- Turns an encoder's spindle from a motor shaft, without backlash, while the two axes may lie slightly apart.
- Datum: the root of the motor shaft's tang; distances run toward the encoder.
- Motor tang: 4 mm wide, from 0 to 4.4 mm, on a 10 mm stub.
- Encoder tang: 3 mm wide, from 7.1 to 11.5 mm, on a 6 mm spindle, at right angles to the first.
- Both tangs stand 0.75 mm off centre and are ground to ±0.005 mm on each flank.
- The distance between the shafts can vary by 0.6 mm.
- A fixed bore of 11.5 mm surrounds the part from 1.1 to 4.6 mm and guides it at assembly, which is done blind. It must go together in one angular position only.
- Load: only the spindle's friction and inertia; 5,000 rpm, about 90 °C, no lubrication.
- 12,000 a year.

Parallel offset without backlash suggests an Oldham coupling: a disc with two crossed slots. Acetal slides dry on steel and gives enough to grip it.

The slots are 3.94 and 2.94 mm, 0.06 mm under their tangs. With ±0.01 mm on each slot flank, at least 0.03 mm of grip is left at 20 °C. Moulding alone won't hold that, so the body is moulded with narrower slots and these are milled to size. Acetal grows by about 0.00011 of its size per kelvin: at 90 °C the wider slot has opened by 0.030 mm and its steel tang has grown by 0.003 mm. At worst about 0.003 mm of grip is then left, so the slot stays tight, but only just.

Both slots stand 0.75 mm off centre like the tangs. With their different widths and the guide, that leaves one way to assemble: turned by half a turn, the body would have to stand 1.5 mm aside, and the guide lets it move only 0.5 mm. The mouths are flared by 0.5 mm on each flank, so a tang finds its slot blind.

The body is 10 mm long in the 11.5 mm between the tangs' roots, and a 1.2 mm web parts the slots. That leaves 0.75 mm of float at each end, more than the 0.6 mm asked. At 10.5 mm diameter it has 0.5 mm all round in the guide.

CAD program (build123d, mm):

```python
"""Coupling slider. z = 0 in its middle, 5.75 mm from the brief's datum; +z points to the motor."""

from build123d import *

LEAD_IN = 0.5
MOTOR_TANG_W, ENCODER_TANG_W, TANG_L, TANG_OFFSET = 4, 3, 4.4, 0.75
SLIDER_D = 10.5
SLIDER_WEB = 1.2
SLIDER_GRIP = 0.06  # the slots are milled so much under their tangs, and stay tight when hot: the encoder has no backlash
SLIDER_L = 2 * TANG_L + SLIDER_WEB
UP = (Align.CENTER, Align.CENTER, Align.MIN)
DOWN = (Align.CENTER, Align.CENTER, Align.MAX)


def discs(points, d, z):
    with BuildSketch(Plane.XY.offset(z)) as spots:
        with Locations(*points):
            Circle(d / 2)
    return spots.sketch


MOTOR_SLOT, ENCODER_SLOT = MOTOR_TANG_W - SLIDER_GRIP, ENCODER_TANG_W - SLIDER_GRIP


def coupling_slider_moulding():
    """The middle of an Oldham coupling: two slots at right angles, their mouths flared."""
    end, floor = SLIDER_L / 2, SLIDER_WEB / 2 + 0.2
    with BuildPart() as moulding:
        for way in (1, -1):
            extrude(discs([(0, 0)], SLIDER_D, 0), amount=end, dir=(0, 0, way), taper=1)
        for plane, way, half in ((Plane.YZ, 1, MOTOR_SLOT / 2), (Plane.XZ, -1, ENCODER_SLOT / 2)):
            flank = [(half + LEAD_IN, end), (half - 0.2, end - LEAD_IN - 0.2), (half - 0.3, floor)]
            with BuildSketch(plane):
                Polygon(*[(TANG_OFFSET + x, way * z) for x, z in flank], *[(TANG_OFFSET - x, way * z) for x, z in flank[::-1]], align=None)
            extrude(amount=SLIDER_D, both=True, mode=Mode.SUBTRACT)
    return moulding.part


with BuildPart() as slider:
    add(coupling_slider_moulding())
    with Locations((0, TANG_OFFSET, SLIDER_WEB / 2)):
        Box(2 * SLIDER_D, MOTOR_SLOT, SLIDER_L, align=UP, mode=Mode.SUBTRACT)
    with Locations((TANG_OFFSET, 0, -SLIDER_WEB / 2)):
        Box(ENCODER_SLOT, 2 * SLIDER_D, SLIDER_L, align=DOWN, mode=Mode.SUBTRACT)

result = slider.part
```
